A toy spacecraft body, 62 mm wide with stub wings out to y ±51, needs its upper half behind the cockpit. From the seam plane, with x toward the tail, it closes over a lip 1 mm high and 0.9 mm thick that stands 1.05 mm inside the outline, and meets the cockpit on a plane that starts at x = -17.5 and leans 12.5° forward. A 15 mm stem turns and slides upright through it at x = -12, and the top of the stem's 18.6 mm flange must stop at about 16 mm height; a round cap with an 11 mm spigot sits at x = 43, 28 mm up. Four 2.5 × 10 mm screws come from below at (2, ±20.5) and (23, ±20.5), out of wells that end 8 mm up. It bears 133 N down on the cap and 70 N up from the flange, indoors, in 100,000 toys a year.

Two loads matter here: a child leaning on the cap and one pulling the stem. The shell is moulded in ABS with 2 mm walls, which leave room for a 0.9 mm skirt outside the lip.

The roof swells from 22 mm to a hump of 27 mm, which carries the cap's seat at 28 mm without a tall tower. Under the roof a collar hangs down to 16.2 mm, with a 15.4 mm hole for the stem. The flange meets it on π/4 × (18.6² - 15.4²) = 85 mm², so 70 N gives 0.8 MPa. A 1.1 mm cross rib stiffens the collar.

Four bosses with 2 mm pilots reach down to the screw wells and give about 8 mm of thread. The stem pulls ahead of them, so the front two take up to 70 × 35 / 21 / 2 = 58 N each. The mould parts at the seam, and a slide on each side forms the flank line and the round button. The hatch and the ledges along the wings are styling.

CAD program (CadQuery, mm):

```python
"""Upper shell."""

import math
import cadquery as cq

WALL = 1.8
POD_WALL = 2.0  # thick enough for a stepped lip
RIB = 1.1
DRAFT = 1.0
CORE_DRAFT = 0.5
PLAY = 0.1
RUN = 0.3  # clearance where two mouldings move on each other
PILOT_D = 2.0
BOSS_D = 5.0
POD_NOSE, POD_FULL, POD_TAIL, POD_HALF = -70.5, -20, 61.5, 31
POD_ROWS = ((-30, POD_HALF, 22, 4), (11, POD_HALF, 22, 4), (21, POD_HALF, 24.5, 3.7), (31, POD_HALF, 27, 3.4), (50, POD_HALF, 25, 3.4))
POD_END = (POD_TAIL, 0.95, 0.1, 3.4)
CANOPY_X, CANOPY_LEAN = -17.5, 12.5
WING_Y, WING_HALF, WING_H, WING_NOSE, WING_TAIL, WING_TAIL_R = 41.5, 9.5, 4.5, -37, 64.5, 3
WING_ROWS = ((POD_FULL, WING_HALF, WING_H, 5.5), (WING_TAIL - WING_TAIL_R, WING_HALF, WING_H, 5.5))
WING_ENDS = ((WING_NOSE, 0, 0.25, 2.8), (WING_TAIL, 0.8, 0.65, 5.5))
ROOT_IN = 26
ROOT_OUT = 37
ROOT_H = 4
LEDGE_X, LEDGE_Y, LEDGE_H = (-8, 59), 32.5, 6
LIP_H = 1
SKIRT_T = 0.9
LINE_X, LINE_Y, LINE_Z, LINE_W = (-11, 29), 29.7, 11, 0.8
BUTTON_AT, BUTTON_TILT, BUTTON_D, BUTTON_DOME_D = (36, 26, 20.5), 38, 9.5, 6
BUTTON_PLACE = cq.Location(BUTTON_AT, (BUTTON_TILT - 90, 0, 0))
TURRET_X, TURRET_D, TURRET_Z = 43, 17, 28
CAP_SPIGOT_D = 11
HATCH_X, HATCH_L, HATCH_W, HATCH_R, HATCH_Z = 6.5, 11, 27, 2, 22.5
WELL_Z, ARCH_RIB_Z = 8, 17
POD_SCREWS = [(x, s * y) for x, y in ((2, 20.5), (23, 20.5)) for s in (-1, 1)]
KNOB_X = -12
STEM_D = 15
STOP_D = 18.6
STOP_T = 1.4
STROKE = 13
SHAFT_TOP = -0.2
LID_TOP = SHAFT_TOP + STROKE + WALL
STOP_Z = LID_TOP + STOP_T + 2 * PLAY
PAST_SEAM = 0.5


def slope(degrees):
    return math.tan(math.radians(degrees))


def peg(d, z0, z1, draft=CORE_DRAFT):
    """A round pin that is d across at z0 and narrows toward z1; a negative draft widens it."""
    high = abs(z1 - z0)
    return cq.Workplane(obj=cq.Solid.makeCone(d / 2, d / 2 - high * slope(draft), high, cq.Vector(0, 0, z0), cq.Vector(0, 0, z1 - z0)))


def block(x, y, z, draft=CORE_DRAFT):
    """A block over the spans x and y at z[0] that narrows toward z[1]; a negative draft widens it."""
    long, wide, high, up = x[1] - x[0], y[1] - y[0], abs(z[1] - z[0]), z[1] > z[0]
    lean = high * slope(draft)
    wedge = cq.Solid.makeWedge(long, high, wide, lean, lean, long - lean, wide - lean)
    return cq.Workplane(obj=wedge.moved(cq.Location((x[0], y[up], z[0]), (90 if up else -90, 0, 0))))


def about(middle, width):
    return middle - width / 2, middle + width / 2


def both_sides(body):
    return body.mirror("XZ").add(body)


def section(x, half, high, fullness, side):
    """Half a superellipse across x, with draft, that starts a little past the seam."""
    high += PAST_SEAM
    lean = min(slope(1.5) * high, half / 2)
    turns = [k * math.pi / 400 for k in range(401)]
    rise = [math.sin(t) ** (2 / fullness) if 0 < k < 400 else 0 for k, t in enumerate(turns)]
    fine = [cq.Vector(x, (half - lean * r) * math.copysign(abs(math.cos(t)) ** (2 / fullness), math.cos(t)), side * (high * r - PAST_SEAM))
            for t, r in zip(turns, rise)]
    run = [0]
    for a, b in zip(fine, fine[1:]):
        run.append(run[-1] + (b - a).Length)
    spots = [run[-1] * (k / 16 - math.sin(k * math.pi / 8) / 12) for k in range(17)]
    points = [fine[0]]
    for s in spots[1:-1]:
        i = sum(r <= s for r in run) - 1
        points.append(fine[i] + (fine[i + 1] - fine[i]) * ((s - run[i]) / (run[i + 1] - run[i])))
    ways = [cq.Vector(0, -lean, way * side * high).normalized() * spots[1] for way in (1, -1)]
    arch = cq.Edge.makeSpline([*points, fine[-1]], tangents=ways, parameters=[float(k) for k in range(17)], scale=False)
    return cq.Wire.assembleEdges([arch, cq.Edge.makeLine(fine[-1], fine[0])])


def rounded(row, end, inset):
    """Rows that close a body on a quarter ellipse, from row to end."""
    x, half, high, fullness = row
    tip, keep_half, keep_high, tip_fullness = end
    depth = tip - x - math.copysign(inset, tip - x)
    turns = [math.radians(a) for a in range(8, 89, 8)]
    return [(x + depth * math.sin(t), half * (keep_half + (1 - keep_half) * math.cos(t)), high * (keep_high + (1 - keep_high) * math.cos(t)),
             tip_fullness + (fullness - tip_fullness) * math.cos(t)) for t in turns]


def faired(rows, count=49):
    """Rows on curves through the given ones that never overshoot, closer together toward the ends."""
    steps = [math.dist(a[:3], b[:3]) for a, b in zip(rows, rows[1:])]
    rates = [[(v - u) / h for u, v in zip(a, b)] for a, b, h in zip(rows, rows[1:], steps)]
    slopes = [rates[0], *([2 * p * q / (p + q) if p * q > 0 else 0 for p, q in zip(a, b)] for a, b in zip(rates, rates[1:])), rates[-1]]
    out = []
    for i in range(count):
        share = i / (count - 1)
        s, k = sum(steps) * (share - math.sin(2 * math.pi * share) / 9), 0
        while k < len(steps) - 1 and s > steps[k]:
            s, k = s - steps[k], k + 1
        t, h = s / steps[k], steps[k]
        out.append([(1 + 2 * t) * (1 - t) ** 2 * a + t * (1 - t) ** 2 * h * p + t * t * (3 - 2 * t) * b + t * t * (t - 1) * h * q
                    for a, b, p, q in zip(rows[k], rows[k + 1], slopes[k], slopes[k + 1])])
    return out


def hull(rows, nose, tail, inset, side):
    """A smooth body through rows, above (side 1) or below (-1) the seam and inset from the skin."""
    rows = [(x, half - inset, high - inset, fullness) for x, half, high, fullness in rows]
    rows = (rounded(rows[0], nose, inset)[::-1] if nose else []) + rows + (rounded(rows[-1], tail, inset) if tail else [])
    return cq.Workplane(obj=cq.Solid.makeLoft([section(*row, side) for row in faired(rows)]))


def pod_hull(inset=0):
    return hull(POD_ROWS, None, POD_END, inset, 1)


def wing_hulls(side, inset=0):
    wing = hull(WING_ROWS, *WING_ENDS, inset, side)
    return wing.translate((0, -WING_Y, 0)).add(wing.translate((0, WING_Y, 0)))


def root_rooms(side, inset=POD_WALL):
    """The passages that join the inside of each wing to the inside of the pod."""
    return both_sides(block((CANOPY_X + inset + PLAY, POD_TAIL - inset - 2), (ROOT_IN - 2, ROOT_OUT + 1), (-side, side * (ROOT_H - inset)), DRAFT))


def root_webs(side, start):
    return both_sides(block((start, POD_TAIL + 0.4), (ROOT_IN, ROOT_OUT), (-side, side * ROOT_H), DRAFT))


def canopy_joint():
    """The leaning plane on which canopy and upper shell meet; its normal points to the tail."""
    return cq.Plane(origin=(CANOPY_X, 0, 0), xDir=(0, 1, 0), normal=(1, 0, slope(CANOPY_LEAN)))


def seam_outline(inset, height):
    """The plan of pod and wings at the seam, raised to height."""
    plan = (
        cq.Workplane()
        .center((CANOPY_X + POD_TAIL) / 2, 0)
        .rect(POD_TAIL - CANOPY_X - 2 * inset, 2 * WING_Y)
        .extrude(height)
    )
    for nose, tail, y, half in ((POD_NOSE, POD_TAIL, 0, POD_HALF), *((WING_NOSE, WING_TAIL, s * WING_Y, WING_HALF) for s in (-1, 1))):
        low, high = about(y, 2 * (half - inset))
        plan = plan.union(
            cq.Workplane()
            .moveTo(POD_FULL, low)
            .lineTo(tail - inset, low)
            .lineTo(tail - inset, high)
            .lineTo(POD_FULL, high)
            .ellipseArc(POD_FULL - nose - inset, half - inset, 90, 270)
            .close()
            .extrude(height)
        )
    return plan.edges("|Z and >X").fillet(WING_TAIL_R - inset)


def screw_boss(z0, z1):
    # A cored boss that hangs from a roof down to its screw well at z0
    return peg(BOSS_D, z0, z1, -DRAFT).cut(peg(PILOT_D, z0, z1))


def button():
    """A round boss on the shoulder of the hump."""
    top, rim = 2.2, 0.9
    half_turn = math.atan2(top - rim, BUTTON_DOME_D / 2)
    dome_r = BUTTON_DOME_D / 2 / math.sin(2 * half_turn)
    boss = (
        cq.Workplane("XZ")
        .moveTo(0, top)
        .lineTo(0, -1.4)
        .lineTo(BUTTON_D / 2 + 0.6, -1.4)
        .lineTo(BUTTON_D / 2 - 0.7, rim)
        .lineTo(BUTTON_DOME_D / 2, rim)
        .threePointArc((dome_r * math.sin(half_turn), top - dome_r * (1 - math.cos(half_turn))), (0, top))
        .close()
        .revolve(360, (0, 0, 0), (0, 1, 0))
    )
    return cq.Workplane(obj=boss.val().moved(BUTTON_PLACE))


ledge = block(LEDGE_X, (ROOT_IN + 1, LEDGE_Y), (1, LEDGE_H), DRAFT).edges(">Z").fillet(1.4)

button_room = cq.Workplane().sphere(6.5, angle1=0).val().moved(BUTTON_PLACE * cq.Location((0, 0, -7.5)))
room = (
    pod_hull(POD_WALL)
    .union(wing_hulls(1, POD_WALL).add(root_rooms(1)))
    .union(peg(TURRET_D - 2 * POD_WALL, TURRET_Z - POD_WALL, TURRET_Z - 8, -25).translate((TURRET_X, 0, 0)))
    .union(both_sides(cq.Workplane(obj=button_room)))
)
# Bosses, and the stem's collar with its cross rib
for x, y in POD_SCREWS:
    room = room.cut(screw_boss(WELL_Z, TURRET_Z).translate((x, y, 0)))
room = (
    room
    .cut(peg(STOP_D, STOP_Z, TURRET_Z, -DRAFT).translate((KNOB_X, 0, 0)))
    .cut(block(about(0, RIB), about(0, 2 * POD_HALF), (ARCH_RIB_Z, TURRET_Z), -CORE_DRAFT).translate((KNOB_X, 0, 0)))
)

hatch = (
    cq.Workplane("XY", origin=(HATCH_X, 0, HATCH_Z))
    .rect(HATCH_L, HATCH_W)
    .extrude(-POD_WALL)
    .edges("|Z")
    .fillet(HATCH_R)
)

shell = (
    pod_hull()
    .cut(cq.Workplane(canopy_joint()).rect(4 * POD_HALF, 4 * POD_HALF).extrude(-POD_HALF))
    .union(wing_hulls(1).add(root_webs(1, CANOPY_X + PLAY)).add(both_sides(ledge)).add(both_sides(button())))
    .union(peg(TURRET_D, TURRET_Z, TURRET_Z - 6, -25).translate((TURRET_X, 0, 0)))
    .union(hatch)
    .cut(cq.Workplane().rect(4 * WING_TAIL, 4 * WING_TAIL).extrude(-10))
    .cut(room)
    .cut(seam_outline(SKIRT_T, LIP_H + 2 * PLAY))
    .cut(both_sides(block(LINE_X, (LINE_Y, POD_HALF + 1), about(LINE_Z, LINE_W), 0)))
    .cut(peg(STEM_D + RUN + PLAY, STOP_Z, TURRET_Z).translate((KNOB_X, 0, 0)))
    .cut(cq.Workplane("XY", origin=(TURRET_X, 0, TURRET_Z)).cylinder(3 * POD_WALL, CAP_SPIGOT_D / 2 + PLAY))
)

result = shell
```
